- Reaction wheel inside an asteroid rover: as it spins up, the rover's body turns the other way and hops.
- It must hold at least 0.015 N m s at 5,900 rpm, and weigh no more than 75 g.
- Datum: the motor bracket's front face, on the shaft's axis.
- Shaft: 3 mm, with a flat 0.4 mm deep and 4 mm long, centred 4.5 mm from the datum. It runs on into a bearing stand, whose face is 18.5 mm from the datum.
- The deck's surface lies 18.8 mm from the axis. Its slot, 44 mm wide, is open from 4.5 to 18.5 mm. Cables and panels keep 27 mm from the axis there.
- Torque up to 20 mN m, both ways; 40 g at launch.
- Vacuum, no service, two a year.

5,900 rpm is 618 rad/s, so the wheel needs 2.4e-5 kg m². Mass counts most at the rim, and the room allows a radius of 27 mm. I take 25, which leaves 2 mm to the cables.

The rim is 5 mm thick and 9 mm wide. With its 1.5 mm web and the hub, it comes to about 65 g and 2.8e-5 kg m², or 0.017 N m s. A plain disc of the same mass and diameter would hold only 0.0125. Six 8 mm holes take 3.6 g out of the web, where it adds little.

Stainless 303 is dense, turns freely and needs no plating. Rim and bore are turned in one chucking, so they run true to each other.

The hub, 10 mm across and 5 mm long, points toward the motor and puts an M3 set screw over the middle of the shaft's flat. The web then starts 7 mm from the datum and the rim ends at 16 mm: 2.5 mm clear of the deck slot's end and of the bearing stand.

The part in build123d (millimetres):

```python
"""Flywheel."""

from build123d import *

LEAD_IN = 0.3  # chamfer of the rim's and the hub's edges, and of the mouth of the shaft's bore
SHAFT_D = 3
WHEEL_D = 50
WHEEL_BORE = 40
WHEEL_W = 9
WHEEL_WEB = 1.5
HUB_D, HUB_L = 10, 5
WHEEL_HOLES, WHEEL_HOLE_D, WHEEL_HOLE_R = 6, 8, 13
UP, DOWN = (Align.CENTER, Align.CENTER, Align.MIN), (Align.CENTER, Align.CENTER, Align.MAX)

# z = 0 is the back of the web
with BuildPart() as wheel:
    Cylinder(WHEEL_D / 2, WHEEL_W, align=UP)
    Cylinder(HUB_D / 2, HUB_L, align=DOWN)
    chamfer([e for e in wheel.edges().filter_by(GeomType.CIRCLE) if e.radius > HUB_D or e.center().Z < -1], LEAD_IN)
    with Locations((0, 0, WHEEL_WEB)):
        Cylinder(WHEEL_BORE / 2, WHEEL_W, align=UP, mode=Mode.SUBTRACT)
    chamfer(wheel.edges().group_by(Axis.Z)[-1].sort_by(SortBy.RADIUS)[0], LEAD_IN)
    with Locations(Location((0, 0, -HUB_L), (180, 0, 0))):
        CounterSinkHole(SHAFT_D / 2, SHAFT_D / 2 + LEAD_IN, HUB_L + WHEEL_WEB, 90)
    with PolarLocations(WHEEL_HOLE_R, WHEEL_HOLES):
        Cylinder(WHEEL_HOLE_D / 2, WHEEL_WEB, align=UP, mode=Mode.SUBTRACT)
    with Locations(Location((0, 0, -HUB_L / 2), (-90, 0, 0))):
        Cylinder(3 / 2, HUB_D, align=UP, mode=Mode.SUBTRACT)  # M3

result = wheel.part
```
